- Branch on a water cannon's pipe that feeds and carries a small cooling sprinkler.
- Datum: the main pipe's axis; heights run outward from it.
- Main pipe: stainless, 70 outside, 2.5 wall, with a 16 mm hole.
- Valve: its flat lower end is at height 48. Inside is a female G3/8 thread, 13 deep.
- Flow: 10 L/min at up to 1.0 MPa; proof test 1.5 MPa.
- The sprinkler on top reaches height 298. Someone may steady himself on it with 200 N sideways.
- Outdoors, wet, -20 to 60 °C.
- One per robot, 200 a year.

The pull on the sprinkler is the hard case, not the water. It bends the boss with 200 × 0.250 = 50 N m at its thinnest place, the 14.9 mm relief under the thread.

A 7 mm bore leaves a section modulus of 309 mm³ there, so the stress is 162 MPa, under the 205 of 304. The water still moves at only 4.3 m/s.

The boss is turned in one piece from 304, so it can be welded to the stainless pipe. A 15.8 mm plug drops into the pipe's hole and centres it for welding. Its flat end stands up to 1 mm into the waterway.

Above the pipe a 21 mm body gives the weld a broad foot and ends in a shoulder at 48, where the valve sits. The male G3/8 end is 11 long, 2 less than the valve's depth.

The model, in build123d:

```python
"""Sprinkler boss."""

from build123d import *

PIPE_D = 70
G_THREE_EIGHTHS = (16.66, 1.337)
VALVE_Z = 48


def outline(*corners, radius=0):
    """A polygon through (x, y) or (x, y, radius of that corner)."""
    if sum(a[0] * b[1] - b[0] * a[1] for a, b in zip(corners, corners[1:] + corners[:1])) < 0:
        corners = corners[::-1]
    with BuildSketch() as sketch:
        Polygon(*[c[:2] for c in corners], align=None)
        for corner in corners:
            if r := corner[2] if len(corner) > 2 else radius:
                fillet(sketch.vertices().sort_by_distance(corner[:2])[0], r)
    return sketch.sketch


def section(*corners):
    """The half section of a round piece through (diameter, z); a third number chamfers that corner, or rounds it if negative."""
    points = []
    for before, here, after in zip(corners[-1:] + corners[:-1], corners, corners[1:] + corners[:1]):
        at, edge = Vector(here[0] / 2, here[1]), here[2] if len(here) > 2 else 0
        if edge > 0:
            points += [tuple(at + (Vector(p[0] / 2, p[1]) - at).normalized() * edge)[:2] for p in (before, after)]
        else:
            points.append((at.X, at.Y, -edge))
    return Plane.XZ * outline(*points)


def pipe_end(thread, z, way, length=11):
    """The corners of a male pipe thread with its relief, from a shoulder at z to the bore."""
    d, relief = thread[0], round(thread[0] - 1.75, 1)
    return (relief, z), (relief, z + 2.5 * way), (d, z + 2.5 * way), (d, z + length * way, 1), (7, z + length * way)


with BuildPart() as boss:
    revolve(section((7, 31.5), (15.8, 31.5, 0.3), (15.8, PIPE_D / 2), (21, PIPE_D / 2), (21, VALVE_Z, 0.5), *pipe_end(G_THREE_EIGHTHS, VALVE_Z, 1)), Axis.Z)

result = boss.part
```
